This link joins a painting robot's shoulder to its elbow. Datum is the shoulder reducer's output face: an 80 × 5 mm spigot, nine M12 on 112 mm, an 8 mm pin, peak torque 1,960 N m. The elbow reducer's output is parallel, 665 mm along and 4 mm nearer the turret: a 46 × 4 mm spigot, nine M8 on 72 mm, a 6 mm pin, 610 N m. The reducer cases are 160 and 113 mm across, and the housings round them end 18 mm to the turret's side of the datum. About 40 kg hangs 122 mm to that side. At the ends of travel, 42 mm buffers strike either flank with 17 kN, 132 mm from the shoulder axis and 61° off the link's length, and with 7 kN, 121 mm from the elbow axis and 46° off. The buffers reach from 16 mm on the turret's side of the datum to 19 mm beyond it. Cables of 14 and 9 mm run inside, in paint mist. We need 400 a year.

The load hangs to one side, so the link is twisted as well as bent. Its middle lies 27 mm outside the datum, which makes 40 × 9.81 × 0.149 = 58 N m of twist. That calls for a closed section. I cast it in A356 over cores, as a ten-sided box 70 mm deep with 7 mm walls, tapering from 194 mm wide at the shoulder to 132 mm.

Each end is a round hub with a machined seat for the reducer's spigot and a web, 17 and 16 mm thick, that its screws clamp. Both seats are cut in one set-up, so the two axes come out parallel. The hubs' inner faces run 4 mm clear of the housings.

Flat pads stand on both flanks where the buffers strike, so a buffer is met along its length and not by the ridge of the wall. A 359 × 54 mm opening in the outer face lets the cables be laid in, and two M25 threads in one flank let them out. Along that opening the section is not closed, since its cover sits on a gasket. The whole box at each end keeps the opening's edges from sliding past each other: with a warping constant of about 10¹⁰ mm⁶, the 58 N m turns this length by 58,000 × 359³ / (12 × 72,000 × 10¹⁰) = 0.0003 rad, or about 0.02°.

The model, in build123d:

```python
"""Upper arm. The origin is on the shoulder axis (J2), z runs to the elbow axis (J3) and y toward the turret; the datum face lies at y = -122."""

import math
from functools import cache
from typing import NamedTuple
from build123d import *

UPPER_ARM = 665
TRAVEL = {"J1": (-170, 170), "J2": (-85, 150), "J3": (-185, 80), "J4": (-195, 195), "J5": (-135, 135), "J6": (-360, 360)}
X, Y, Z = Vector(1, 0, 0), Vector(0, 1, 0), Vector(0, 0, 1)
DRAFT_ANGLE = 1.5
DRAFT = math.tan(math.radians(DRAFT_ANGLE))
STOCK = 3  # on cast faces that are machined
EDGE = 0.4  # chamfer on the cut edges that a hand meets
TIGHT = 0.02  # on the diameter of a press fit
GASKET_GAP = 0.8
MARK, MARK_DEEP = 5, 3  # of the zero marks
PITCH = {3: 0.5, 4: 0.7, 5: 0.8, 6: 1, 8: 1.25, 10: 1.5, 12: 1.75, 16: 2}
CLEARANCE = {3: 3.4, 4: 4.5, 5: 5.5, 6: 6.6, 8: 9, 10: 11, 12: 13.5, 16: 18}
HEAD = {3: (5.5, 2.5), 4: (7, 3), 5: (8.5, 4), 6: (10, 5), 8: (13, 6), 10: (16, 8), 12: (18, 10), 16: (24, 14)}  # ISO 4762: across, key


class Bore(NamedTuple):
    """A machined round recess: its mouth, the way out of it, and a lead-in chamfer."""
    at: Vector
    out: Vector
    d: float
    depth: float
    lead: float = 0

    def from_behind(self):
        return Bore(self.at - self.out * self.depth, -self.out, self.d, self.depth)

    def on(self, plane):
        return self._replace(at=plane.from_local_coords(self.at), out=plane.from_local_coords(self.out) - plane.origin)


class Slot(NamedTuple):
    """A milled slot: the centres of its round ends, and the way out of it."""
    start: Vector
    end: Vector
    out: Vector
    wide: float
    depth: float


class Taps(NamedTuple):
    """Tapped holes: blind ones are drilled three pitches deeper than the thread."""
    mouths: list
    out: Vector
    size: int
    pitch: float
    depth: float
    through: bool = False


class Screws(NamedTuple):
    """A set of cap screws: where their heads bear, and the grip from there to the tapped piece."""
    size: int
    length: float
    seats: list
    out: Vector
    grip: float

    def taps(self, through=0):
        depth = through or math.ceil(self.length - self.grip + 2 * PITCH[self.size])
        return Taps([p - self.out * self.grip for p in self.seats], self.out, self.size, PITCH[self.size], depth, bool(through))

    def holes(self, depth=0):
        return [Bore(p, self.out, CLEARANCE[self.size], depth or self.grip) for p in self.seats]

    def spots(self, height, d=0):
        return [Bore(p + self.out * height, self.out, d or HEAD[self.size][0] + 1.5, height) for p in self.seats]

    def pads(self, height, d):
        """Spot faces round the tapped holes."""
        return [Bore(p + self.out * height, self.out, d, height) for p in self.taps().mouths]

    def on(self, plane):
        return self._replace(seats=[plane.from_local_coords(p) for p in self.seats], out=plane.from_local_coords(self.out) - plane.origin)


def facing(at, out, x=None):
    return Plane(at, x_dir=x or (Z if abs(out.X) > 0.9 else X), z_dir=out)


def polar(r, angle):
    return r * math.cos(math.radians(angle)), r * math.sin(math.radians(angle))


def circle_of(pcd, count, z=0, start=0):
    return [Vector(*polar(pcd / 2, start + 360 * k / count), z) for k in range(count)]


def sink(*bores):
    """Cuts bores in the part that is being built."""
    cutters = []
    for b in bores:
        mouth = facing(b.at, -b.out)
        cutters.append(Solid.make_cylinder(b.d / 2, b.depth, mouth))
        if b.lead:
            cutters.append(Solid.make_cone(b.d / 2 + b.lead, b.d / 2 - b.lead, 2 * b.lead, mouth))
    add(cutters, mode=Mode.SUBTRACT)


def tap(*sets):
    """Cuts tapped holes in the part that is being built."""
    sink(*[Bore(p, t.out, t.size, t.depth) for t in sets for p in t.mouths])
    if tails := [Bore(p - t.out * t.depth, t.out, t.size - t.pitch, 3 * t.pitch) for t in sets if not t.through for p in t.mouths]:
        sink(*tails)


def slot(*slots):
    """Cuts slots in the part that is being built."""
    ends = lambda s: [(x, 0, s.wide / 2) for x in (0, (s.end - s.start).length)]
    add([prism(facing(s.start, s.out, s.end - s.start), ends(s), -s.depth, 0) for s in slots], mode=Mode.SUBTRACT)


def zero_mark(centre, out, toward, r0, r1, depth=MARK_DEEP):
    """A radial slot. With its axis at zero, a gauge block enters it and its twin across the joint."""
    return Slot(centre + toward * r0, centre + toward * r1, out, MARK, depth)


def tangents(circles):
    """The direction of the outward normal along each straight of a taut outline."""
    return [math.degrees(math.atan2(b[1] - a[1], b[0] - a[0]) - math.acos((a[2] - b[2]) / math.dist(a[:2], b[:2]))) for a, b in zip(circles, circles[1:] + circles[:1])]


def outline(circles, inset=0):
    """The face inside a taut line round circles (x, y, r), which are listed anticlockwise."""
    circles = [(x, y, r - inset) for x, y, r in circles]
    if len(circles) == 1:
        return Face(Wire.make_circle(circles[0][2], Plane(circles[0][:2])))
    rim = lambda c, angle: Vector(c[0], c[1]) + Vector(polar(c[2], angle))
    normals, edges = tangents(circles), []
    for k, c in enumerate(circles):
        a, b = normals[k - 1], normals[k]
        edges += [Edge.make_three_point_arc(rim(c, a), rim(c, a + (b - a) % 360 / 2), rim(c, b)), Edge.make_line(rim(c, b), rim(circles[(k + 1) % len(circles)], b))]
    return Face(Wire(edges))


def prism(plane, circles, z0, z1, inset=0):
    return Solid.extrude(plane.offset(z0) * outline(circles, inset), plane.z_dir * (z1 - z0))


def drafted(plane, circles, z0, z1, parting=0, inset=0):
    """A prism that narrows from the parting toward both ends."""
    halves = []
    for z in {z0, z1} - {parting}:
        half = Solid.extrude_taper(outline(circles, inset), Z * abs(z - parting), DRAFT_ANGLE)
        halves.append(plane.offset(parting) * (half if z > parting else half.mirror(Plane.XY)))
    return halves[0].fuse(*halves[1:]) if halves[1:] else halves[0]


def turned(plane, profile):
    """A solid of revolution about the plane's z from (radius, z) corners."""
    return plane * Solid.revolve(Face(Wire.make_polygon([(r, 0, z) for r, z in profile])), 360, Axis.Z)


def block(x0, x1, y0, y1, z0, z1):
    return Solid.make_box(x1 - x0, y1 - y0, z1 - z0, Plane((x0, y0, z0)))


def rounded_box(x0, x1, y0, y1, r):
    return [(x0 + r, y0 + r, r), (x1 - r, y0 + r, r), (x1 - r, y1 - r, r), (x0 + r, y1 - r, r)]


SIDE = Plane.XZ  # side outlines are (x, z); their levels count toward the right, which is -y


class Reducer(NamedTuple):
    """The case flange stands on z = 0, its pilot goes down, the output looks up."""
    name: str
    od: float
    flange: float
    pilot: float
    pilot_long: float
    front: float  # diameter of the case above the flange
    out_z: float
    out_d: float
    spigot: float
    spigot_high: float  # negative: a recess
    bore: float
    pcd: float
    count: int
    screw: int
    out_pcd: float
    out_count: int
    out_screw: int
    grams: float
    race: float  # half the section of a main bearing
    pin: tuple = ()  # diameter and length of the diamond pin that clocks the output
    wave: float = 0  # diameter of the wave generator
    boss: float = 0  # length of the case's hub round an input shaft
    input_bearings: tuple = ()  # their levels

    def case_screws(self, length, from_behind=False):
        seats = circle_of(self.pcd, self.count, 0 if from_behind else self.flange, 180 / self.count)
        return Screws(self.screw, length, seats, -Z if from_behind else Z, self.flange)

    def out_screws(self, length, grip):
        return Screws(self.out_screw, length, circle_of(self.out_pcd, self.out_count, self.out_z + grip), Z, grip)

    def cycloidal(self):
        return "cycloidal" in self.name

    def pin_hole(self):
        return Bore(Vector(*polar(self.out_pcd / 2, 180 / self.out_count), self.out_z), Z, self.pin[0] - TIGHT, self.pin[1] / 2)

    def pin_seat(self, plane):
        """The dowel's hole in the link that the output carries."""
        return Bore(self.pin_hole().at, -Z, self.pin[0], self.pin[1] / 2 + 2, 0.5).on(plane)

    def case_top(self):
        return self.out_z - (CYCLOID_STEP if self.cycloidal() else 1.5)

    def seal_z(self):
        return self.case_top() - 1.5 * self.race

    def bearing_levels(self):
        return [self.seal_z() - 1 - 2 * self.race, 2 - self.pilot_long][:1 + self.cycloidal()]

    def out_taps(self):
        return Taps(circle_of(self.out_pcd, self.out_count, self.out_z), Z, self.out_screw, PITCH[self.out_screw], 2 * self.out_screw, True)


CYCLOID_STEP = 6
J2_REDUCER = Reducer("cycloidal reducer 80N, 129 to 1, 784 N m, main bearings 2150 N m", 189, 22, 160, 20, 160, 48, 140, 80, 5, 30, 175, 16, 8, 112, 9, 12, 9300, 5, (8, 20))
J3_REDUCER = Reducer("cycloidal reducer 25N, 126 to 1, 245 N m, main bearings 784 N m", 133, 18, 113, 15, 113, 40, 96, 46, 4, 22, 123, 16, 5, 72, 9, 8, 3800, 4.25, (6, 14))
STOP_BUFFER = (22, 42, 35)
J2_SEAT_Y = -74


def amid(joint):
    """The middle of a joint's range."""
    return sum(TRAVEL[joint]) / 2


J2_STOP_R, J3_STOP_R, OVERRUN = 132, 121, 1.5  # the arm meets the buffers so many degrees past its range
GLAND = 25
GLAND_PITCH = 1.5
GLAND_SPACING = 40
ARM_MIDDLE, ARM_HALF, ARM_WALL, ARM_CHAMFER = -149, 35, 7, 17
ARM_ROWS = [(10, 97), (120, 88), (230, 78), (340, 71), (450, 67), (560, 66), (655, 66)]  # height, half width
ARM_INNER, ARM_OUTER = -108, -186
SHOULDER_HUB_R, ELBOW_HUB_R = 106, 78
J2_OUT_AT = facing((0, J2_SEAT_Y, 0), -Y)
LOAD_RING = 5  # steel under the heads of the reducers' screws
J2_OUT_SCREWS = J2_REDUCER.out_screws(40, 17 + LOAD_RING).on(J2_OUT_AT)
J3_SEAT_Y = -78
J3_OUT_AT = facing((0, J3_SEAT_Y, UPPER_ARM), -Y)
J3_OUT_SCREWS = J3_REDUCER.out_screws(35, 16 + LOAD_RING).on(J3_OUT_AT)


class Hub(NamedTuple):
    """An end of the upper arm: a seat for the reducer inside, a pocket with a lid outside."""
    z: float
    r: float
    reducer: Reducer
    screws: Screws
    at: Plane
    mark: Vector

    def pocket(self):
        return self.r - 17

    def web(self):
        return self.screws.grip - LOAD_RING

    def ring_at(self):
        return self.at.offset(self.reducer.out_z + self.web())

    def bores(self):
        seat = self.ring_at().origin.Y + self.web()
        return [Bore(Vector(0, ARM_INNER, self.z), Y, self.reducer.front + 6, ARM_INNER - seat, 0.8), Bore(Vector(0, seat, self.z), Y, self.reducer.spigot, self.web(), 0.8)]

    def floor(self):
        return Bore(self.ring_at().origin - Y * STOCK, -Y, self.reducer.out_pcd + 28, STOCK)

    def zero_mark(self):
        return zero_mark(Vector(0, ARM_INNER, self.z), Y, self.mark, self.r - 8, self.r + 4)

    def rim(self):
        return facing((0, ARM_INNER, self.z), Y)

    def lid_at(self):
        return facing((0, ARM_OUTER, self.z), -Y)

    def lid_screws(self):
        return Screws(4, 10, circle_of(2 * self.pocket() + 11, 6, LID_THICK, 30), Z, LID_THICK)


LID_THICK = 2
SHOULDER_HUB, ELBOW_HUB = Hub(0, SHOULDER_HUB_R, J2_REDUCER, J2_OUT_SCREWS, J2_OUT_AT, X), Hub(UPPER_ARM, ELBOW_HUB_R, J3_REDUCER, J3_OUT_SCREWS, J3_OUT_AT, -X)
PAD_INNER, PAD_OUTER, PAD_CORNER, PAD_LEAN = -115, -158, 6, 30  # flat pads on both flanks meet the buffers of J2 and J3 along their length
J2_STRIKE, J3_STRIKE = [180 - (TRAVEL[joint][1] - amid(joint)) - OVERRUN for joint in ("J2", "J3")]  # from the arm's length to a stop that it meets
J2_PAD_FACE = [Vector(polar(J2_STOP_R, 90 - J2_STRIKE)) + Vector(along, STOP_BUFFER[1] / 2 + PAD_CORNER).rotate(Axis.Z, 90 - PAD_LEAN) for along in (-26, 10)]
J2_PAD = [(p.X, p.Y, PAD_CORNER) for p in J2_PAD_FACE] + [(54, 230, PAD_CORNER)]
J3_PAD_Z, J3_PAD_X = UPPER_ARM - polar(J3_STOP_R, J3_STRIKE)[0], polar(J3_STOP_R, J3_STRIKE)[1] - STOP_BUFFER[1] / 2
J3_PAD = rounded_box(44, J3_PAD_X + 0.6, J3_PAD_Z - 24, J3_PAD_Z + 24, PAD_CORNER)
ARM_WINDOW = [(0, 185, 42), (0, 490, 42)]  # outline of the harness cover
ARM_PLATE_THICK, ARM_PLATE_LAND = 5, 15
ARM_PLATE_AT = facing((0, ARM_OUTER - GASKET_GAP, 0), -Y)
ARM_PLATE_SEAT = facing((0, ARM_OUTER, ARM_WINDOW[0][1]), -Y)
ARM_PLATE_SCREWS = Screws(4, 14, [Vector(x, y, ARM_PLATE_THICK) for x in (-35, 35) for y in (185, 287, 388, 490)], Z, ARM_PLATE_THICK + GASKET_GAP)
ARM_GLANDS = Taps([Vector(-70, ARM_MIDDLE, 442 + k * GLAND_SPACING) for k in (0, 1)], -X, GLAND, GLAND_PITCH, 13, True)
GLAND_PAD_FACE = facing(ARM_GLANDS.mouths[0], -X)
GLAND_PAD, GLAND_PAD_HALF = rounded_box(ARM_GLANDS.mouths[0].X - STOCK, -55, 422, 502, 6), 18


def break_edges(part, *seats):
    """Chamfers the outline of the milled face on each plane, nearest its origin, except where a wall rises from it."""
    edges = []
    for plane in seats:
        faces = [f for f in part.faces().filter_by(GeomType.PLANE) if f.normal_at().dot(plane.z_dir) > 0.999 and abs(plane.to_local_coords(f.center()).Z) < 0.01]
        rim = min(faces, key=lambda f: f.distance_to(plane.origin)).outer_wire()
        edges += [e for e in rim.edges() if not part.part.is_inside(e @ 0.5 + plane.z_dir * EDGE, 0.01)]
    chamfer(edges, EDGE)


def arm_beam(inset=0):
    """The upper arm between its hubs: a ten-sided section with round corners, widest at the parting."""
    sections = []
    for z, half in ARM_ROWS:
        r, w, t = 12, half - 12, ARM_HALF - 12
        side = [(w - ARM_CHAMFER + 5, -t), (w - 1, ARM_CHAMFER - 5 - t), (w, 0), (w - 1, t - ARM_CHAMFER + 5), (w - ARM_CHAMFER + 5, t)]
        circles = [(x, ARM_MIDDLE + y, r) for x, y in side] + [(-x, ARM_MIDDLE - y, r) for x, y in side]
        sections.append((Plane.XY.offset(z) * outline(circles, inset)).outer_wire())
    return Solid.make_loft(sections)


@cache
def upper_arm_body():
    inner, outer = ARM_INNER + STOCK - ARM_MIDDLE, ARM_OUTER - STOCK - ARM_MIDDLE
    with BuildPart() as body:
        add(arm_beam())
        for hub in (SHOULDER_HUB, ELBOW_HUB):
            add(turned(facing((0, ARM_MIDDLE, hub.z), Y), [(0, outer), (hub.r - 5, outer), (hub.r - 1, outer + 7), (hub.r, 0), (hub.r - inner * DRAFT, inner), (0, inner)]))
        add(drafted(SIDE, ARM_WINDOW, -ARM_MIDDLE + ARM_HALF - 3, STOCK - ARM_OUTER, -ARM_MIDDLE + ARM_HALF - 3, -1))
        add(drafted(SIDE, GLAND_PAD, -ARM_MIDDLE - GLAND_PAD_HALF, -ARM_MIDDLE + GLAND_PAD_HALF, -ARM_MIDDLE))
        pads = [drafted(SIDE, pad, -PAD_INNER, -PAD_OUTER, -ARM_MIDDLE) for pad in (J2_PAD, J3_PAD)]
        add(pads + [pad.mirror(Plane.YZ) for pad in pads])
    return body.part


@cache
def upper_arm_room():
    with BuildPart() as room:
        add(arm_beam(ARM_WALL))
        add([prism(SIDE, [(0, hub.z, hub.r - 7)], 90, 200) for hub in (SHOULDER_HUB, ELBOW_HUB)], mode=Mode.SUBTRACT)
        add(prism(SIDE, ARM_WINDOW, -ARM_MIDDLE + ARM_HALF - 14, 200, -2), mode=Mode.SUBTRACT)
        add(prism(SIDE, ARM_WINDOW, -ARM_MIDDLE, STOCK - ARM_OUTER, ARM_PLATE_LAND))
        for hub in (SHOULDER_HUB, ELBOW_HUB):
            recess, pilot = hub.bores()
            floor, outer, inner = hub.floor().at.Y, ARM_OUTER - STOCK, ARM_INNER + STOCK
            add(turned(facing((0, 0, hub.z), Y), [(0, outer), (hub.pocket(), outer), (hub.pocket(), floor - 5), (hub.pocket() - 5, floor), (pilot.d / 2 - STOCK, floor), (pilot.d / 2 - STOCK, pilot.at.Y + STOCK),
                                                  (recess.d / 2 - STOCK, pilot.at.Y + STOCK), (recess.d / 2 - STOCK, inner), (0, inner)]))
    return room.part


def seat(frame, *planes):
    for plane in planes:
        frame = frame * plane.location
    return frame


with BuildPart() as arm:
    add(upper_arm_body())
    add(upper_arm_room(), mode=Mode.SUBTRACT)
    add(block(-200, 200, ARM_OUTER, ARM_INNER, -200, 900), mode=Mode.INTERSECT)
    add(block(-80, ARM_GLANDS.mouths[0].X, -200, -100, 417, 507), mode=Mode.SUBTRACT)
    break_edges(arm, SHOULDER_HUB.rim(), ELBOW_HUB.rim(), ARM_PLATE_SEAT)
    chamfer(arm.edges().filter_by(Axis.Z).filter_by(lambda e: GLAND_PAD_FACE.contains(e.center(), 0.01) and e.length > GLAND_SPACING and abs(e.center().Y - ARM_MIDDLE) > GLAND / 2), EDGE)
    for hub in (SHOULDER_HUB, ELBOW_HUB):
        sink(*hub.bores(), hub.floor(), *hub.screws.holes(), hub.reducer.pin_seat(hub.at))
        slot(hub.zero_mark())
        tap(hub.lid_screws().on(hub.lid_at()).taps())
    tap(ARM_PLATE_SCREWS.on(ARM_PLATE_AT).taps(), ARM_GLANDS)

result = arm.part
```
